Design the plate that carries a delivery robot's electronics, about 0.8 kg in all. It lies on two rails and fits inside a 220 × 404 mm opening. From the opening's centre (x, y in mm), M4 threads in the rails are at (±77, ±188).

Three 104 × 76 boards centre on (52, −136), (52, 0) and (52, 136), and a 96 × 100 board on (−56, −18); their M3 holes lie 4.5 mm in from the edges. A computer with a 58 × 49 M2.5 pattern centres on (−42, −148), and a sensor board has M2.5 holes at (−95.5, −90) and (−80.5, −90). Power units need M3 threads at (−62, −90), (−14, −90), (−36, 38), (−36, 106), (−34, 138), (−58, 174) and (−6, 174). Motor leads rise from below at (44, ±68) and battery leads at (−14, 138), in grommets for 25 mm holes. The boards warm up, and the air is dry. Five plates a year.

Nearly all of this part is hole positions, so it is one flat laser-cut sheet with no set-ups to add error. I use 1.5 mm aluminium 5052: the load is under 8 N, and pressed-in standoffs and nuts hold in it, so no loose nuts sit underneath.

At 216 × 400 mm it clears the opening by 2 mm all round. The M3 standoffs and nuts press into 4.2 mm holes, and the M4 threads into the rails pass through 4.5 mm ones. The three 25 mm holes take the grommets that keep the motor and battery leads off the cut edge.

Eight windows with 8 mm corners fill the free areas. Those under the boards let air reach their undersides, and all of them take out weight. The edges are deburred by hand, since leads run close to them.

CAD program (CadQuery, mm):

```python
"""Electronics plate."""

import cadquery as cq

FLANGE_HOLE_X = 77
PLATE_BOLT_Y = 188
CLINCH_HOLE = {3: 4.2, 4: 5.4, 5: 6.4}
CLEAR = {3: 3.4, 4: 4.5, 5: 5.5}  # ISO 273 medium
PLATE = (216, 400)
PLATE_T = 1.5
DRIVER, DRIVER_AT, BOARD_MARGIN = (104, 76), [(52, y) for y in (-136, 0, 136)], 4.5
CONTROLLER, CONTROLLER_AT = (96, 100), (-56, -18)
COMPUTER_AT = (-52, -148)
COMPUTER_HOLES = [(x, y) for x in (39, -19) for y in (-24.5, 24.5)]
IMU_AT = (-88, -90)
IMU_HOLES = [(-7.5, 0), (7.5, 0)]
CONVERTER_AT, FUSE_BLOCK_AT, RELAY_AT, MAIN_FUSE_AT = (-38, -90), (-36, 72), (-56, 138), (-32, 174)
UNIT_SCREWS = [(CONVERTER_AT[0] + dx, CONVERTER_AT[1]) for dx in (-24, 24)] + [(FUSE_BLOCK_AT[0], FUSE_BLOCK_AT[1] + dy) for dy in (-34, 34)]
UNIT_SCREWS += [(RELAY_AT[0] + 22, RELAY_AT[1])] + [(MAIN_FUSE_AT[0] + dx, MAIN_FUSE_AT[1]) for dx in (-26, 26)]
GROMMETS = [(44, -68), (44, 68), (-14, 138)]
GROMMET_HOLE = 25
PLATE_WINDOWS = [*[(*at, 80, 58) for at in DRIVER_AT], (*CONTROLLER_AT, 76, 80), (-42, -148, 44, 44), (-86, 104, 28, 130), (84, -68, 32, 52), (84, 68, 32, 52)]  # air reaches the boards' undersides
SIGNS = (1, -1)


def corner_holes(size):
    return [(sx * (size[0] / 2 - BOARD_MARGIN), sy * (size[1] / 2 - BOARD_MARGIN)) for sx in SIGNS for sy in SIGNS]


def shifted(at, points):
    return [(at[0] + x, at[1] + y) for x, y in points]


BOARD_POSTS = [p for at in DRIVER_AT for p in shifted(at, corner_holes(DRIVER))] + shifted(CONTROLLER_AT, corner_holes(CONTROLLER))
SMALL_POSTS = shifted(COMPUTER_AT, COMPUTER_HOLES) + shifted(IMU_AT, IMU_HOLES)

plate = (
    cq.Workplane("XY")
    .rect(*PLATE)
    .extrude(PLATE_T)
    .edges("|Z")
    .fillet(6)
    .faces(">Z")
    .workplane(origin=(0, 0, 0))
    .rarray(2 * FLANGE_HOLE_X, 2 * PLATE_BOLT_Y, 2, 2)
    .hole(CLEAR[4])
    .pushPoints(BOARD_POSTS + SMALL_POSTS + UNIT_SCREWS)
    .hole(CLINCH_HOLE[3])
    .pushPoints(GROMMETS)
    .hole(GROMMET_HOLE)
)
for x, y, width, length in PLATE_WINDOWS:
    window = cq.Workplane("XY").center(x, y).rect(width, length).extrude(PLATE_T).edges("|Z").fillet(8)
    plate = plate.cut(window)

result = plate
```
